The steel handle of a clamp lever needs a soft cover for a gloved, often oily hand that pushes and lifts with up to 200 N.

Datum is the lever's pivot, x along the lever, z up. The handle is 10 mm wide with 2 mm rounded edges. Its top edge is an arc through (60, 41), (90, 46) and (153, 48). The lower edge is an arc through (60, 21), (90, 28) and (153, 36.5). A round tip joins them and ends at x = 158.4. Each side has a tapering hollow 0.5 mm deep, with corners near (57, 27.5) and (57, 35) and a rounded end near (110, 40.5).

The cover must not slide off or turn. It must stay at least 13.5 mm above pivot level, to leave room for fingers. The handle arrives zinc plated. We build 20,000 levers a year.

Soft PVC gives a hold in oily gloves. I mould it directly over the plated handle, so there is no fit to control and no glue. The curved handle keys it against turning, and the hollows in the sides help to keep it from sliding.

The skin is 1.8 mm thick and follows the steel all round, which makes the grip about 13.6 mm wide. An even skin cools evenly. The hollows are repeated on the outside for the same reason.

It starts at x = 66.5 and runs over the tip, about 94 mm in all. That takes most bare palms. A broad one in a work glove is about 105 mm wide, so its last 11 mm or so lie on the bare steel of the handle. At its inner end the underside is 21 mm above pivot level, well over the 13.5 mm asked.

For a broad gloved hand the grip is too short as drawn. GRIP_X must go from 66.5 to 55, which makes it about 105 mm long. The handle is still slim there, and the underside of the grip about 18 mm above pivot level.

The top, underside and tip draft 1° from the middle plane, where the mould parts, and the outer edges are rounded 3.8 mm.

The model, in CadQuery:

```python
"""Grip."""

from math import cos, radians, sin, tan
import cadquery as cq

RECESS_R = 0.5
CRANK = 40
NOSE_R = 12
LEVER_EDGE = 2
BOSS_R = 14.5
BACK_SLOPE, BACK_L = 34.5, 39
NECK_SLOPE, NECK_H = 35, 10.5
HANDLE_W, HANDLE_MID, HANDLE_END, HANDLE_TIP_H = 10, (90, 46), (153, 48), 11.5
FLUTE, FLUTE_DEPTH, FLUTE_TAPER = [(57, 27.5), (116, 41.5), (57, 35)], 0.5, 70
GRIP_X, SKIN, GRIP_DRAFT = 66.5, 1.8, 1


def polar(length, angle):
    return cq.Vector(length * cos(radians(angle)), length * sin(radians(angle)))


def handle_outline():
    """Side view of the handle, from the ends of the lever's back and neck to the tip."""
    back = polar(NOSE_R, 90 + BACK_SLOPE) + polar(BACK_L, BACK_SLOPE)
    neck = cq.Vector(CRANK, 0) + polar(BOSS_R, NECK_SLOPE) + polar(NECK_H, 90 + NECK_SLOPE)
    return (
        cq.Workplane("XZ")
        .moveTo(back.x, back.y)
        .threePointArc(HANDLE_MID, HANDLE_END)
        .tangentArcPoint((0, -HANDLE_TIP_H))
        .tangentArcPoint((neck.x, neck.y), relative=False)
        .close()
    )


def tapered(wire, height, taper):
    """A solid from a wire parallel to XZ towards -y, narrowing by the taper angle."""
    end = wire.offset2D(-height * tan(radians(taper)), "intersection")[0]
    return cq.Workplane(obj=cq.Solid.makeLoft([wire, end.moved(cq.Location((0, -height, 0)))]))


def flutes(width):
    """The shallow, tapering hollow in each side of the handle; the grip follows it."""
    floor = cq.Workplane("XZ", origin=(0, FLUTE_DEPTH - width / 2, 0)).polyline(FLUTE).close().val()
    floor = floor.fillet2D(RECESS_R, floor.Vertices())
    return tapered(floor, FLUTE_DEPTH, -FLUTE_TAPER).mirror("XZ", union=True)


def handle():
    return (
        handle_outline()
        .extrude(HANDLE_W / 2, both=True)
        .edges("%CIRCLE")
        .fillet(LEVER_EDGE)
        .cut(flutes(HANDLE_W))
    )


def grip_outside():
    skin = cq.Face.makeFromWires(handle_outline().offset2D(SKIN).val())
    beyond = cq.Solid.makeBox(200, 2, 100, cq.Vector(GRIP_X, -1, 0))
    profile = skin.intersect(beyond).Faces()[0].outerWire()
    return (
        tapered(profile, HANDLE_W / 2 + SKIN, GRIP_DRAFT)
        .faces("<Y")
        .edges("%CIRCLE")
        .fillet(LEVER_EDGE + SKIN)
        .mirror("XZ", union=True)
        .cut(flutes(HANDLE_W + 2 * SKIN))
    )


# moulded over the handle, whose curve and flutes key it
result = grip_outside().cut(handle())
```
